Inside a drone's cargo latch, a servo horn works two jaws, each through a piece like this. Take the horn's axis as datum: its pin sits at 10 mm radius, and the pin in the jaw's tail is 49.7 mm away, level with the axis, when the latch is shut. The horn's pin must then lie 12° past the line between axis and tail, where a stop on the latch housing holds the horn. Both pins are stainless shoulder screws, 3.96 mm in diameter and 4 mm long, and each also carries a 0.8 mm nylon washer. If a jaw jams with the horn square to the pull, the servo's 2.5 N m puts 250 N through the piece, and near dead centre briefly more. Some rain gets in; the yearly need is 80.

The length follows from the shut position. The horn's pin stands 9.78 mm out and 2.08 mm off the line, so the distance to the tail is √(39.95² + 2.08²) = 40 mm between hole centres. With the horn on its stop, that length sets how far the jaw closes, so both holes are drilled and reamed in one jig after the blank is laser-cut.

The shoulder leaves 3.2 mm beside the washer. Sheet of 2.5 mm gives 0.7 mm of end play, so the link cannot bind when the screws are tight.

I use 7075-T6, 9 mm wide with round ends, which leaves 2.5 mm round each 4 mm hole. At 250 N the section beside a hole carries 250 / (5 × 2.5) = 20 MPa. Even ten times that, in a jam near dead centre, stays well below the yield of about 500 MPa.

Rain pits bare 7075, most of all against stainless screws, so the link is anodised after reaming, 10 µm thick, and sealed. The layer takes about 0.01 mm of the 0.04 mm play in each hole and leaves 0.03 mm, so the pins still turn freely.

The part in CadQuery (millimetres):

```python
"""Link. The origin is the centre of the hole for the horn's pin, on the face next to the washers; +x runs to the jaw's pin."""

import cadquery as cq

LINK_L = 40
LINK_W = 9
LINK_T = 2.5
SHOULDER_D = 4  # as reamed, before anodising

link = (
    cq.Workplane("XY")
    .center(LINK_L / 2, 0)
    .slot2D(LINK_L + LINK_W, LINK_W)
    .pushPoints([(-LINK_L / 2, 0), (LINK_L / 2, 0)])
    .circle(SHOULDER_D / 2)
    .extrude(LINK_T)
)

result = link
```
